This member closes the front of a mower's frame and anchors the actuator of its dozer blade. It joins two rails, each 30 wide and 80 high, whose outer faces are 592 mm apart. At mid-width, a pair of brackets welded to its top and back brings in up to 7.1 kN, pulling forward at 15 degrees above level. A lamp shelf bolts to its front face with four M10 bolts, 49 and 222 mm either side of the middle and 25 mm below the top; sleeves of 16 mm outside diameter, put in from behind, keep those bolts from crushing it. We build 300 a year, for outdoor use.

The actuator's pull decides the section. Its level part is 6.9 kN at the middle of a 562 mm span between rail centres. Taken as simply supported, that bends the tube with about 964 N m. A 30 × 80 × 3 tube with rounded corners has a modulus of 6,140 mm³ that way, which gives 157 MPa; the upward part adds 23. S235 carries the total of 180 MPa, and the welded corners relieve it further.

The same section as the rails lets me saw both ends at 45 degrees and close the corners without caps. The front wall has 11 mm holes for the bolts. The rear wall has 16.25 mm holes at the same places, so that each sleeve slides in and stops against the inside of the front wall. Everything is sawing and drilling in a jig.

CAD program (build123d, mm):

```python
"""Front tube. X points forward, Y left and Z up; the origin is on the tube's axis at mid-width, 40 below its top.
RAIL_TOP and SHELF_BOLT_Z are heights above the ground."""

from build123d import *

SIDES = (-1, 1)  # right, left
PLATE_T = 4
CLEAR = {3: 3.4, 4: 4.5, 5: 5.5, 6: 6.6, 8: 9, 10: 11, 12: 13}  # clearance holes, ISO 273
FRAME_Y = 300
RAIL_W, RAIL_H, RAIL_WALL, RAIL_R = 30, 80, 3, 4
RAIL_TOP = 328
RAIL_OUT = FRAME_Y - PLATE_T
RAIL_Y, RAIL_Z = RAIL_OUT - RAIL_W / 2, RAIL_TOP - RAIL_H / 2
SHELF_BOLTS, SHELF_BOLT_Z = (-222, -49, 49, 222), 303
CRUSH_HOLE = 16.25

with BuildPart() as part:
    with BuildSketch(Plane.XZ):
        RectangleRounded(RAIL_W, RAIL_H, RAIL_R)
        RectangleRounded(RAIL_W - 2 * RAIL_WALL, RAIL_H - 2 * RAIL_WALL, RAIL_R - RAIL_WALL, mode=Mode.SUBTRACT)
    extrude(amount=RAIL_OUT, both=True)
    for side in SIDES:
        split(bisect_by=Plane((0, side * RAIL_Y, 0), z_dir=(1, -side, 0)))
    with BuildSketch(Plane.YZ):
        with Locations(*[(y, SHELF_BOLT_Z - RAIL_Z) for y in SHELF_BOLTS]):
            Circle(CLEAR[10] / 2)
    extrude(amount=RAIL_W, mode=Mode.SUBTRACT)
    with BuildSketch(Plane.YZ):
        with Locations(*[(y, SHELF_BOLT_Z - RAIL_Z) for y in SHELF_BOLTS]):
            Circle(CRUSH_HOLE / 2)
    extrude(amount=-RAIL_W, mode=Mode.SUBTRACT)

result = part.part
```
